Two of these carry the tank of a spray drone, with its liquid and batteries 29 kg in all, between the legs of the landing gear, in flight and in landings at 0.5 m/s. Taking the ground under the craft's centre as datum, with z up, the tank rests on two clamps, each 22 mm wide with a bore of 19.2 mm, at (-181, ±60, 270.5) with their axes along y; the legs are 20 mm tubes of weldable aluminium, whose axes run from (-116, ±60, 557) to (-314, ±310, 10). The yearly need is 2,400, and the part is rained on and sprayed with fertiliser.

At the clamps' height the legs' axes stand 220 mm out, but the clamps only 181, so the part has to bow inward by 39 mm. I bend it from 19 x 1.5 mm tube, which fits the clamps with 0.2 mm for coating. Two bends of 50 degrees at a radius of 50 mm leave about 270 mm straight, and both clamps sit on that.

Evenly shared, the load brings 70 N to each clamp, 131 mm from the leg: 70 x 131 / 335 = 27 MPa at rest. Landing shocks come on top, and the weld is the place to watch in a drop test.

Both ends are coped with a 20 mm cutter and welded to the legs. They stop 5.5 mm short of the leg's axis, which keeps the ears of the cope thick enough to weld. The tube is 6061, bent in the T4 temper and aged after welding; annealed tube would bend more easily, but ageing alone wouldn't harden it. The welds close both ends, so a 3 mm hole underneath lets the gas out, and later the water.

CAD program (CadQuery, mm):

```python
"""Hoop brace. Bowed inward to carry the tank; both ends are coped to the legs."""

import math
import cadquery as cq

ARM_Z = 585  # arm axes over the floor
PLATE_T, PLATE_GAP = 3, 50
PLATE_OUT = PLATE_GAP / 2 + PLATE_T
LEG_D = 20
LEG_TOP, LEG_CORNER = cq.Vector(-116, -60, ARM_Z - PLATE_OUT), cq.Vector(-314, -310, LEG_D / 2)
LEG_WAY = (LEG_CORNER - LEG_TOP).normalized()
BRACE_D, BRACE_WALL, BRACE_X, BRACE_Z, BRACE_ANGLE, BRACE_BEND = 19, 1.5, 181, 270.5, 50, 50
BRACE_SHORT = 5.5  # it ends so far from the leg's axis, which leaves the ears of its cope thick enough to weld
DRAIN_D = 3  # lets gas out of the tubes in welding, and water in use


def tan(a):
    return math.tan(math.radians(a))


BRACE_END = LEG_TOP + LEG_WAY * ((BRACE_Z - LEG_TOP.z) / LEG_WAY.z)
BRACE_KNEE = cq.Vector(-BRACE_X, BRACE_END.y + (-BRACE_X - BRACE_END.x) / tan(BRACE_ANGLE), BRACE_Z)
BRACE_WAY = (BRACE_KNEE - BRACE_END).normalized()
BRACE_CUT = BRACE_END + BRACE_WAY * BRACE_SHORT

# each bend starts and ends this far from its knee
bend_reach = BRACE_BEND * tan(BRACE_ANGLE / 2)
bend_start = BRACE_KNEE - BRACE_WAY * bend_reach
bend_end_y = BRACE_KNEE.y + bend_reach

path = (
    cq.Workplane("XY", origin=(0, 0, BRACE_Z))
    .moveTo(BRACE_CUT.x, BRACE_CUT.y)
    .lineTo(bend_start.x, bend_start.y)
    .tangentArcPoint((-BRACE_X, bend_end_y), relative=False)
    .lineTo(-BRACE_X, -bend_end_y)
    .tangentArcPoint((bend_start.x, -bend_start.y), relative=False)
    .lineTo(BRACE_CUT.x, -BRACE_CUT.y)
    .wire()
)

tube = (
    cq.Workplane(cq.Plane(origin=BRACE_CUT, normal=BRACE_WAY))
    .circle(BRACE_D / 2)
    .circle(BRACE_D / 2 - BRACE_WALL)
    .sweep(path)
)

cope = cq.Workplane(cq.Plane(origin=BRACE_END, normal=LEG_WAY)).circle(LEG_D / 2).extrude(20, both=True)

# the drain goes through the lower wall only
drain = cq.Workplane("XY", origin=(-BRACE_X, 0, BRACE_Z)).circle(DRAIN_D / 2).extrude(-BRACE_D)

brace = tube.cut(cope).cut(cope.mirror("XZ")).cut(drain)

result = brace
```
